A robot arm's foot has an opening at the back where the cabinet's cables plug in. This part closes it and carries the electrical parts. 300 are needed a year.

Positions are from the opening's centre, across and up:

- The opening is 140 × 128 mm, in a flat-bottomed recess of 178 × 166 mm with 12 mm corners. M5 threads lie at (±79, ±45) and (±40, ±73). A flat gasket lies between.
- Two bulkhead connectors sit outside, one above the other. Each has a 113 × 44 mm flange, four M4 screws on 103 × 32 mm, and a 78 × 31 mm body that passes inward. Their cable hoods need 10 mm between the flanges.
- A 116 × 30 mm circuit board sits inside, above the connector bodies, on four M3 studs on 106 × 20 mm. It must pass the opening.
- Dust and splashing water must stay out. Hoods are plugged and pulled by hand.

Everything mounts on a flat piece, so this is a laser-cut plate of mild steel, painted. At 5 mm it gives the M4 screws seven turns of thread and the M3 studs eight, so no nuts are needed inside. It also has to press the gasket across 90 mm between screws at the sides.

The outline is 176 × 164 mm, which leaves 1 mm all round in the recess. Eight 5.5 mm holes match the M5 threads.

Height is the tight dimension. The connectors sit 45 mm below and 13 mm above centre, so their flanges are 14 mm apart. The lower 82 × 35 mm cut-out ends at 62.5 mm, inside the opening's 64. The board's studs are centred 48 mm up, which puts the board between 33 and 63 mm: above the upper cut-out and still inside the opening. The small holes are drilled and tapped in a jig after cutting. They go right through, so the screws and studs are set in thread locker, which also seals them against water.

CAD program (build123d, mm):

```python
"""Connector plate."""

import math
from typing import NamedTuple
from build123d import *

PITCH = {3: 0.5, 4: 0.7, 5: 0.8, 6: 1, 8: 1.25, 10: 1.5, 12: 1.75}
CLEAR = {3: 3.4, 4: 4.5, 5: 5.5, 6: 6.6, 8: 9, 10: 11, 12: 13.5}
DRILL_POINT = 140
GASKET_GAP = 0.8
PLATE = 5  # thickness


def facing(way, x=0, y=0, z=0):
    """A frame at (x, y, z) whose z points that way."""
    normal, across = {"up": ((0, 0, 1), (1, 0, 0)), "down": ((0, 0, -1), (1, 0, 0)), "near": ((0, -1, 0), (1, 0, 0)),
                      "far": ((0, 1, 0), (1, 0, 0)), "front": ((1, 0, 0), (0, 1, 0)), "back": ((-1, 0, 0), (0, -1, 0))}[way]
    return Location(Plane((x, y, z), x_dir=across, z_dir=normal))


def corners(x, y):
    return [(x, y), (-x, y), (-x, -y), (x, -y)]


class Bolts(NamedTuple):
    """Screws on a tapped face, whose z points out of the metal. grip: from that face to the heads. wall: tapped right through so much."""
    face: Location
    spots: list
    m: int
    length: float
    grip: float
    wall: float = 0

    @property
    def thread(self):
        return self.wall or math.ceil(2 * (self.length - self.grip + 1.5 * PITCH[self.m])) / 2

    @property
    def drilled(self):
        return self.wall or self.thread + math.ceil(4 * PITCH[self.m]) / 2

    def places(self, lift=0):
        return [self.face * Pos(x, y, lift) for x, y in self.spots]

    def seen(self, frame):
        """The same screws from another piece, which lies at frame."""
        return self._replace(face=frame.inverse() * self.face)


def turned(*points):
    """A solid of revolution about z through (diameter, z) points."""
    with BuildPart() as solid:
        with BuildSketch(Plane.XZ):
            Polygon(*[(d / 2, z) for d, z in points], align=None)
        revolve(axis=Axis.Z)
    return solid.part


def rod(d, z0, z1):
    return turned((0, z0), (d, z0), (d, z1), (0, z1))


def point(d):
    return d / 2 / math.tan(math.radians(DRILL_POINT / 2))


def tap_drill(m, pitch=None):
    return round(m - (pitch or PITCH[m]) + 0.001, 1)


def put(tool, *places, mode=Mode.ADD):
    with Locations(*places):
        add(tool, mode=mode)


def cut(tool, *places):
    put(tool, *(places or [Location()]), mode=Mode.SUBTRACT)


def tapped_hole(b):
    core = tap_drill(b.m)
    return rod(b.m, -b.wall, 0) if b.wall else turned((0, -b.drilled - point(core)), (core, -b.drilled), (core, -b.thread), (b.m, -b.thread), (b.m, 0), (0, 0))


def tap(*groups):
    cut([hole.moved(place) for b in groups for hole in [tapped_hole(b)] for place in b.places()])


def oblong(w, h, r, at=(0, 0), angle=0):
    with BuildSketch() as shape:
        with Locations(at):
            if r == min(w, h) / 2:
                Circle(r) if w == h else SlotOverall(max(w, h), 2 * r, rotation=angle + 90 * (h > w))
            else:
                RectangleRounded(w, h, r, rotation=angle)
    return shape.sketch


PANEL_X, PANEL_Z, PANEL_W, PANEL_H, PANEL_R = -205, 105, 178, 166, 12  # the rebate for the connector plate
PANEL = facing("back", PANEL_X, 0, PANEL_Z)
PANEL_BOLTS = Bolts(PANEL, corners(79, 45) + corners(40, 73), 5, 12, PLATE + GASKET_GAP)
SOCKET_CUT = (82, 35)
SOCKET_V = (-45, 13)
PLATE_OUT = Pos(0, 0, PLATE)
SOCKET_BOLTS = [Bolts(PLATE_OUT * Pos(0, v), corners(51.5, 16), 4, 10, 5, PLATE) for v in SOCKET_V]
BOARD_V = 48
BOARD_HOLES = corners(53, 10)
STANDOFFS = Bolts(facing("down", y=BOARD_V), BOARD_HOLES, 3, PLATE, 0, PLATE)  # their studs, which end flush with the plate


def sheet(shape, thickness, holes=(), openings=()):
    """A flat piece on z = 0, with its (diameter, spots) holes and its openings."""
    with BuildPart() as flat:
        with BuildSketch():
            add(shape)
            for opening in openings:
                add(opening, mode=Mode.SUBTRACT)
            for d, spots in holes:
                with Locations(*spots):
                    Circle(d / 2, mode=Mode.SUBTRACT)
        extrude(amount=thickness)
    return flat.part


def panel_outline():
    return oblong(PANEL_W - 2, PANEL_H - 2, PANEL_R)


def panel_blank():
    return sheet(panel_outline(), PLATE, [(CLEAR[5], PANEL_BOLTS.spots)], [oblong(*SOCKET_CUT, 2, (0, v)) for v in SOCKET_V])


with BuildPart() as plate:
    add(panel_blank())
    tap(*SOCKET_BOLTS, STANDOFFS)

result = plate.part
```
